A gap is left in the back of our toy robot between the battery holder and the lid, and a moving arm works behind it. Close it so that no 5 mm rod gets in.

Heights z are from the crankshaft, x from the centre line. The holder's top is at z = 42.5 and the lid's underside at 56.5. Side panels stand at x = ±17, 3 mm thick, each with a slot 3 mm wide and 3.4 mm high centred at z = 52.75. The switch housing on the holder fills x = 2 to 16 up to z = 50.5 and comes through flush. A 3 mm push rod passes through at x = -6.4 to -3.4; its lower edge is at z = 50 and moves 3 mm up and down, and it goes on up past the lid. The moving arm ends 0.3 mm in front.

It carries no load beyond a child's finger. We need 20,000 a year.

Two things must come through this opening, a fixed switch and a moving rod, and nothing else may. A plate of 3 mm plywood, laser cut, fills the whole 34 x 14 mm gap.

A tab at each end, 3.5 mm high, grips the side panel's 3.4 mm slot, so the plate needs no screw. Lead-ins of 0.5 mm start the tabs.

The switch housing gets a corner cut-out from x = 1.7 up to z = 51. That leaves 0.3 mm beside it and 0.5 mm above, and a strip 5.5 mm high runs over it to the far tab.

The rod's slot is 3.6 mm wide, 0.3 mm clear on each side and well under 5 mm. It starts at z = 46.4, which is 0.6 mm below the rod's lowest point, and is open at the top because the rod goes on upward. The plate stays in one piece through the 3.9 mm of wood below the slot.

The model, in build123d:

```python
"""Guard. Closes the room between the cell holder and the lid; the switch stands through it."""

from build123d import *

PLY = 3  # the sheet is bought sanded to 2.9 to 3.0; slots are this wide, and grip a tab by its cut ends only
LEAD_IN = 0.5  # chamfer on the corners of each tab
PLAY = 0.3  # running play in cut holes and slots
END_PLAY = 0.1  # beside each piece on a shaft
TORSO_W, TORSO_BOTTOM, TORSO_TOP = 40, -15.5, 59.5
INSIDE_X = TORSO_W / 2 - PLY
LID_Z = TORSO_TOP - PLY
GUARD_TAB_Z = (51, 54.5)
BOX_T = 18.6
ECCENTRICITY = 3
YOKE_X = -BOX_T / 2 - END_PLAY - PLY
ROD_X = YOKE_X + 2 * PLY
ROD_HEEL_Z = 50  # only the rod's own ply passes the guard, in a slot that admits no finger
HOLDER_W = 32
HOLDER_H = 58
POD_X = (2, HOLDER_W / 2)
HOLDER_TOP = TORSO_BOTTOM + HOLDER_H


def patch(xs, ys, mode=Mode.ADD, r=0):
    """A rectangle between two x and two y, in the open sketch."""
    with Locations((sum(xs) / 2, sum(ys) / 2)):
        w, h = abs(xs[1] - xs[0]), abs(ys[1] - ys[0])
        RectangleRounded(w, h, r, mode=mode) if r else Rectangle(w, h, mode=mode)


def tab(xs, ys):
    """A rectangle with a lead-in on each corner; corners that lie inside the piece vanish in it."""
    (x0, x1), (y0, y1), c = sorted(xs), sorted(ys), LEAD_IN
    Polygon((x0 + c, y0), (x1 - c, y0), (x1, y0 + c), (x1, y1 - c), (x1 - c, y1), (x0 + c, y1), (x0, y1 - c), (x0, y0 + c), align=None)


def about(middle, width):
    return (middle - width / 2, middle + width / 2)


with BuildPart() as part:
    with BuildSketch():
        patch(about(0, 2 * INSIDE_X), (HOLDER_TOP, LID_Z))
        patch((POD_X[0] - PLAY, INSIDE_X), (HOLDER_TOP, GUARD_TAB_Z[0]), Mode.SUBTRACT)
        tab(about(0, TORSO_W), GUARD_TAB_Z)
        patch(about(ROD_X + PLY / 2, PLY + 2 * PLAY), (ROD_HEEL_Z - ECCENTRICITY - 2 * PLAY, LID_Z), Mode.SUBTRACT)
    extrude(amount=PLY)

result = part.part
```
